- Pivot between a door lock's cam and one of the two latch rods that the cam drives.
- Cam: steel, 8 mm thick, tapped M6 right through, 35 mm from its axis. It turns 90°.
- Rod: steel, 4 mm thick, with an 8.2 mm hole. It lies behind the cam with 0.3 mm between them, and must swing freely without coming off.
- Room: a fixed sheet lies 10.8 mm behind the cam's rear face, and the pivot passes in front of it at the end of the turn.
- Load: 330 N along the rod (3 N m on the cam, 15° from dead centre, all on one rod).
- Unattended for years in an outdoor cabinet, -45 to +40 °C. It must not work loose.
- 600 a year.

The rod has to swing on something that is itself screwed tight, so this is a shoulder screw. It is turned from 13 mm hexagon bar, which leaves the head's flats as they are. Stainless 304 keeps the pivot from rusting fast in the rod.

The shoulder is 8 mm across and 4.6 mm long. It seats on the cam and leaves the 4 mm rod 0.3 mm free on each side. The head covers the 8.2 mm hole by 2.4 mm all round and is only 4 mm high. The pin thus stands 8.6 mm off the cam and passes the fixed sheet with 2.2 mm to spare.

The M6 end fills the cam's 8 mm and is set with thread lock. A relief, 4.6 mm across and 1.2 mm long, lets the shoulder seat fully. It is the weakest section: 330 N acting 3.5 mm away gives 1155/9.6 = 120 MPa, even without the shoulder's support.

CAD program (OpenSCAD, mm):

```openscad
// Cam pin.

$fn = 96;

HEXAGON = 13;  // across flats, M8
CAM_T = 8;
ROD_T = 4;
CAM_PIN_RELIEF = [4.6, 1.2];  // diameter, length
PIVOT_D = 8;

pin_d = 6;
edge = 0.5;
head_t = 4;
neck = ROD_T + 0.6;

module hexagon(across_flats) {
    circle(d = across_flats / cos(30), $fn = 6);
}

// The round pin, from its half section (r, z); its top end sits inside the head
module shank() {
    rotate_extrude()
        polygon([
            [0, -CAM_T],
            [pin_d / 2 - edge, -CAM_T],
            [pin_d / 2, -CAM_T + edge],
            [pin_d / 2, -CAM_PIN_RELIEF[1]],
            [CAM_PIN_RELIEF[0] / 2, -CAM_PIN_RELIEF[1]],
            [CAM_PIN_RELIEF[0] / 2, 0],
            [PIVOT_D / 2, 0],
            [PIVOT_D / 2, neck + 1],
            [0, neck + 1]
        ]);
}

union() {
    shank();
    translate([0, 0, neck])
        linear_extrude(head_t)
            hexagon(HEXAGON);
}
```
